- Carries the stub axle of a belt-driven wheel on a pool cleaner's frame, and sets the belt's tension by sliding 3 mm each way along the frame.
- Datum: the inner end of the wheel's hub, measured inward, and the frame's flat top, 6.5 mm below the axle's axis.
- Axle: 6 mm stainless, with an 8.4 mm head at its inner end, 28 mm from the datum. It mustn't pull out.
- The hub's bearing lies flush with the datum; its inner ring is 10.2 mm outside. End play 0.4 mm.
- Frame: a rim from 5.6 to 8 mm; two 7.4 mm screw bosses at 14 mm, 13 mm to each side of the axle, for 3.5 mm screws.
- On the frame's top, at 6.8 and 21.4 mm, two rows of 21 teeth: 0.75 mm pitch, 0.35 mm high, 2 mm wide.
- Belt pull: up to 90 N along the frame, 12.5 mm outboard of the datum.
- Wet, chlorinated. 120,000 a year.

The belt pulls well outboard of the screws, so it tries both to drag the block along and to twist it. Friction under two screws in plastic would creep. I mould matching grooves under the block, 33 in each row, so that they engage all the frame's teeth over the whole travel. The nearer row then takes 90 x 33.9 / 14.6 = 209 N, about 9 MPa of shear in its teeth.

A tongue 1.5 mm deep runs between the frame's rim and the screw bosses and keeps the block square while it slides. The screws pass through slots with 3 mm of travel each way.

The block is moulded round the axle, whose head locks it in. PBT with 30% glass is stiff and takes up little water. At the mouth the axle bends with 90 N x 12.9 mm = 1.16 N m, or 55 MPa. A 9.6 mm nose reaches to 0.4 mm from the bearing and can touch only its inner ring.

The model, in CadQuery:

```python
"""Axle block.

The origin lies on the axle's axis at the end of the nose, 0.4 mm inward of the datum; y points inward and z up, so the frame's top is at z = -6.5.
The constants give places on the whole cleaner, from its middle and the floor: there the datum is at y = -55 and the frame's top at z = 81.
Only HUB_END counts from the tyre's outer face, negative inward, and BLOCK_FRONT from the origin.
"""

import cadquery as cq

TYRE_R = 87.5
AXLE_Z = TYRE_R
RIGHT_FACE = -105
SHAFT_D = 6
END_PLAY = 0.4
JOURNAL_R = SHAFT_D / 2 - 0.01
BELT_W = 6
DIVIDER_T = 1.4
PULLEY_LEAD = 1.2
LANE_Y, LANE_W = -63.5, BELT_W + 0.6  # the middle of the pulleys, and the room of one belt
PULLEY_W = 2 * LANE_W + DIVIDER_T
HUB_END = RIGHT_FACE - LANE_Y - PULLEY_W / 2 - PULLEY_LEAD
RAIL_TOP = 81
FRAME_RIGHT = -49.4
FRAME_WALL = 2.4
BLOCK_Y, BLOCK_SCREW_X, BLOCK_SCREW_Y, BLOCK_T = RIGHT_FACE - HUB_END + END_PLAY, 13, -41, 3
BLOCK_HALF, BLOCK_FRONT, BLOCK_TRAVEL, GUIDE_H = 21, 4.5, 3, 1.5  # a block slides so far each way, on a guide between the frame's rim and its bosses
GRIP_PITCH, GRIP_H, GRIP_W, GRIP_ROWS = 0.75, 0.35, 2, (FRAME_RIGHT + 1.2, -33.6)  # serrations lock a block square against its belt's pull
AXLE_TIP_Y, AXLE_L = RIGHT_FACE + 8, 70
CLEAR_D = 3.9
BOSS_D = 7.4

AXLE_PROFILE = [(0, 0), (JOURNAL_R - 0.5, 0), (JOURNAL_R, 0.5), (JOURNAL_R, AXLE_L - 2.6), (3.3, AXLE_L - 2.3), (3.9, AXLE_L - 2.3), (4.2, AXLE_L - 2), (4.2, AXLE_L - 0.4), (3.8, AXLE_L), (0, AXLE_L)]  # the head anchors it in its block


def grip_teeth(y, z, count, play=0.0):
    """A row of serrations that stands on z, or with play their grooves."""
    root, tip, half = 0.27 + play / 2, 0.08 + play / 2, GRIP_W / 2 + 4 * play
    corners = [(-root, -0.2), (root, -0.2), (root, 0), (tip, GRIP_H + play), (-tip, GRIP_H + play), (-root, 0)]
    row = cq.Workplane("XZ", origin=(0, y + half, z))
    for k in range(count):
        x = (k - (count - 1) / 2) * GRIP_PITCH
        row = row.polyline([(x + u, h) for u, h in corners]).close()
    return row.extrude(2 * half)


def make_axle_block():
    low, screw_y, front, back = RAIL_TOP - AXLE_Z, BLOCK_SCREW_Y - BLOCK_Y, BLOCK_FRONT, 30
    guide = FRAME_RIGHT + FRAME_WALL - BLOCK_Y, screw_y - BOSS_D / 2 - 0.1
    bottom = cq.Workplane("XY", origin=(0, 0, low))

    corners = [(-BLOCK_HALF, front), (BLOCK_HALF, front), (BLOCK_HALF, 23.5), (8, back), (-8, back), (-BLOCK_HALF, 23.5)]
    plate = cq.Face.makeFromWires(cq.Wire.makePolygon([cq.Vector(x, y, low) for x, y in corners], close=True))
    plate = plate.fillet2D(3, [v for v in plate.Vertices() if abs(v.Center().y - 23.5) < 0.01])
    plate = plate.fillet2D(2, [v for v in plate.Vertices() if v.Center().y < front + 0.01 or v.Center().y > back - 0.01])
    block = bottom.newObject([plate.outerWire()]).toPending().extrude(BLOCK_T, taper=2)

    housing = cq.Workplane("XZ", origin=(0, front, 0))
    block = block.union(housing.circle(6).extrude(front - back))
    block = block.union(
        housing.polyline([(-6.3, low + 1), (6.3, low + 1), (6, 0), (-6, 0)]).close().extrude(front - back)
    )
    block = block.union(cq.Workplane("XZ").circle(9.6 / 2).extrude(-6))

    block = block.cut(
        bottom.pushPoints([(BLOCK_SCREW_X, screw_y), (-BLOCK_SCREW_X, screw_y)])
        .slot2D(2 * BLOCK_TRAVEL + CLEAR_D, CLEAR_D)  # slides to tension the belt
        .extrude(BLOCK_T)
    )
    for y in GRIP_ROWS:
        block = block.cut(grip_teeth(y - BLOCK_Y, low, 33, 0.04))

    block = block.union(
        bottom.center(0, (guide[0] + guide[1]) / 2).rect(32, guide[1] - guide[0]).extrude(-GUIDE_H, taper=8)
    )

    axle = (
        cq.Workplane("XY", origin=(0, AXLE_TIP_Y - BLOCK_Y, 0))
        .polyline(AXLE_PROFILE)
        .close()
        .revolve(360, (0, 0), (0, 1))
    )
    return block.cut(axle)


result = make_axle_block()
```
